A classroom robot needs a middle deck that ties its posts together and carries the bumper switches. Sizes are in mm from midway between the wheels, x left, y rearward.

It lies in a sleeve with inside faces at x ±64.5, y −66.5 and y 54.95, corners R23.5. M3 studs join the posts above and below at (±10, −50), (±48.5, −31.2) and (±50, 40); two more M3 studs come through at (±21, 3). Switches lie on top, with M2 screws at (±25.75, −13.3) and (±35.25, −13.3). Two bumper plates slide on the top face.

Leads with plugs up to 14 × 6.1 rise near the centre, and 2.5 mm cable ties must anchor them around (±8, 12.5). A 6 mm screwdriver passes at (±14, −21). Motor holders push up from below with 10 N a side, near (±56, 0).

Indoor use; 3,000 a year.

The bumper plates need a flat, smooth face, and everything else is holes. Laser-cut 3 mm acrylic gives both without tooling.

The motor holders push up between posts 71 mm apart, which gives about 10 N × 71 / 4 = 178 N·mm. A strip 30 mm wide has a section modulus of 45 mm³, so the stress is 4 MPa, far below what acrylic bears.

The leads rise through a 26 × 14 mm window that passes the largest plug flat. Its 1.5 mm corner radii keep cracks from starting. Just behind it, two pairs of 3 mm holes, 9 mm apart, take the cable ties, with 3.5 mm of plate left between holes and window.

Post holes are 3.4 mm, switch holes 2.4 mm and the screwdriver's holes 7 mm. The outline clears the sleeve by 0.2 mm. There are also two 4 mm holes near the front edge.

The model, in FreeCAD:

```python
"""Shelf."""

import math
import FreeCAD as App
import Part
from FreeCAD import Vector

SIDES = (-1, 1)  # right, left
M3_CLEAR = 3.4
PEG_HOLE_D = 3


def both(*points):
    """Each point on the right side and on the left."""
    return [(side * x, y) for x, y in points for side in SIDES]


def polar(centre, radius, angle):
    return (centre[0] + radius * math.cos(math.radians(angle)), centre[1] + radius * math.sin(math.radians(angle)))


BODY_W, BODY_FRONT, BODY_REAR, BODY_R = 130, -67, 56, 24
FILM = 0.5
LAP_GAP = 0.05
PLATE, PLATE_GAP = 3, 0.2
FRONT_POSTS, STOP_POSTS, MID_POSTS, REAR_POSTS = both((10, -50)), both((48.5, -31.2)), both((21, 3)), both((50, 40))
LONG_POSTS = FRONT_POSTS + STOP_POSTS + REAR_POSTS
GRID_D = 4
SHELF_HOLES = both((17, -59))
CABLE_WINDOW = (26, 14)
CABLE_WINDOW_Y = 0.5
TIES = both((8, 12.5))
TIE_SPAN = 9
MOUNTS, ACCESS_D = both((14, -21)), 7  # where the screwdriver passes, and the diameter of its holes
FINGER_Y = -24.5
SWITCH_PITCH = 9.5
SWITCH_HOLE_D = 2.4
SWITCH_HOLE_Y = 2.9
LEVER_AT = (-7.25, 11.4)
LEVER_L = 17
LEVER_T = 0.4
LEVER_ANGLE = 8.5
LEVER_TIP = polar(polar(LEVER_AT, LEVER_L, LEVER_ANGLE), LEVER_T / 2, LEVER_ANGLE + 90)
SWITCH_X, SWITCH_Y = 30.5, FINGER_Y + LEVER_TIP[1]
SWITCH_SCREWS = both(*[(SWITCH_X + side * SWITCH_PITCH / 2, SWITCH_Y - SWITCH_HOLE_Y) for side in SIDES])


def rounded_plate(width, length, radius, y):
    """A plate with rounded corners, centred on (0, y)."""
    box = Part.makeBox(width, length, PLATE, Vector(-width / 2, y - length / 2, 0))
    return box.makeFillet(radius, [e for e in box.Edges if e.BoundBox.ZLength > PLATE / 2])


def deck():
    inset, rear = FILM + PLATE_GAP, BODY_REAR - FILM - LAP_GAP
    return rounded_plate(BODY_W - 2 * inset, rear - BODY_FRONT - 2 * inset, BODY_R - inset, (BODY_FRONT + rear) / 2)


def holes(points, diameter):
    return [Part.makeCylinder(diameter / 2, PLATE, Vector(x, y, 0)) for x, y in points]


cuts = holes(LONG_POSTS + MID_POSTS, M3_CLEAR)
cuts += holes(SWITCH_SCREWS, SWITCH_HOLE_D)
cuts += holes([(x + side * TIE_SPAN / 2, y) for x, y in TIES for side in SIDES], PEG_HOLE_D)
cuts += holes(SHELF_HOLES, GRID_D)
cuts += holes(MOUNTS, ACCESS_D)
cuts.append(rounded_plate(*CABLE_WINDOW, PLATE / 2, CABLE_WINDOW_Y))

result = deck().cut(cuts)
Part.show(result)
```
